Background: a drinks machine carries one syrup from a fitting to a nozzle, in full view of customers. Datum: the tube's outlet tip is (0, 0, 0), z is up, millimetres.

- The outlet points straight down. The nozzle block lies from z = 8 to 20 and guides the tube in a 5.2 mm hole.
- The other end sits in a compression fitting for 5 mm tube, 8 mm deep. The tube's end there is at (312, -7.5, -9), and it leaves the fitting toward -y.
- Neighbouring tubes of the same diameter pass x = 135 with their axes at y = -40.5, z = 33 and at y = -47.5, z = 40. From there they run straight to (0, 21, 33) and (0, 7, 40). Leave at least 1.5 mm between tubes.
- A post stands under the nozzle from x = 50 to 130, behind y = -2.5.
- Syrup and rinse water, low pressure, food contact.
- 120 each year.

Food contact, a visible place and a compression fitting all point to stainless tube. I take 304, 5 x 0.5 mm, bent on a mandrel so that the thin wall stays round. It needs no coating.

The tube leaves the fitting forward for 40 mm, rises across to (135, -47.5, 33), runs back over the nozzle and turns down into it. That takes three bends: 90°, 23° and 90°. The route passes above and in front of the post and leaves about 1.6 mm to the nearest tube.

The centreline radius is 12 mm. The last leg is 33 mm long, of which the lower 20 mm must be straight to pass the nozzle. So any radius over 13 mm would bring the bend into the hole. At the fitting, 28 mm stays straight, well over the 8 mm that it grips.

One piece under 400 mm long has no joints between its two ends where syrup could settle.

CAD program (CadQuery, mm):

```python
"""Syrup tube A, in the machine's coordinates: the outlet's tip, the brief's datum, is at (410, 152.5, 1162), and the axes point the same way."""

import cadquery as cq

DECK = 1000
PUMPS_AT = (560, 157)
MANIFOLD_X = 162
MANIFOLD = (20, 10, 264)
HOSES_Z = [1153 + 48 * k for k in range(6)]
NOZZLE_POST_AT = (500, 150)
NOZZLE_POST = (80, 40, 170)
NOZZLE_TIP_X = -90
OUTLET_PITCH = 7
OUTLET_DROP = 8
LINE_D = 5
LINE_WALL = 0.5
LINE_R = 12
FITTING = (12, 10, 8)
LINES_Y, BUNDLE_X, BUNDLE_Z = (105, 112), 545, 1195  # the syrup tubes fan in two planes, and gather three high


def moved(points, by):
    return [(x + by[0], y + by[1]) for x, y in points]


NOZZLE_OUTLETS = [(NOZZLE_TIP_X, NOZZLE_POST[1] / 2 + (k - 2.5) * OUTLET_PITCH) for k in range(len(HOSES_Z))]


def syrup_run(k):
    """From the k-th fitting on the manifold, counted from below, to its outlet."""
    level, side = divmod(k, 2)
    x, y, z = PUMPS_AT[0] + MANIFOLD_X, LINES_Y[side], BUNDLE_Z + level * OUTLET_PITCH
    outlet, seat = moved(NOZZLE_OUTLETS, NOZZLE_POST_AT)[3 * side + level], PUMPS_AT[1] - MANIFOLD[1] - FITTING[1] + FITTING[2]
    return [(x, seat, HOSES_Z[k]), (x, y, HOSES_Z[k]), (BUNDLE_X, y, z), (*outlet, z), (*outlet, DECK + NOZZLE_POST[2] - OUTLET_DROP)]


run = [cq.Vector(*p) for p in syrup_run(0)]

path = cq.Wire.makePolygon(run).fillet(LINE_R)

tube = (
    cq.Workplane(cq.Plane(origin=run[0], xDir=(1, 0, 0), normal=run[1] - run[0]))
    .circle(LINE_D / 2)
    .circle(LINE_D / 2 - LINE_WALL)
    .sweep(path)
)

result = tube
```
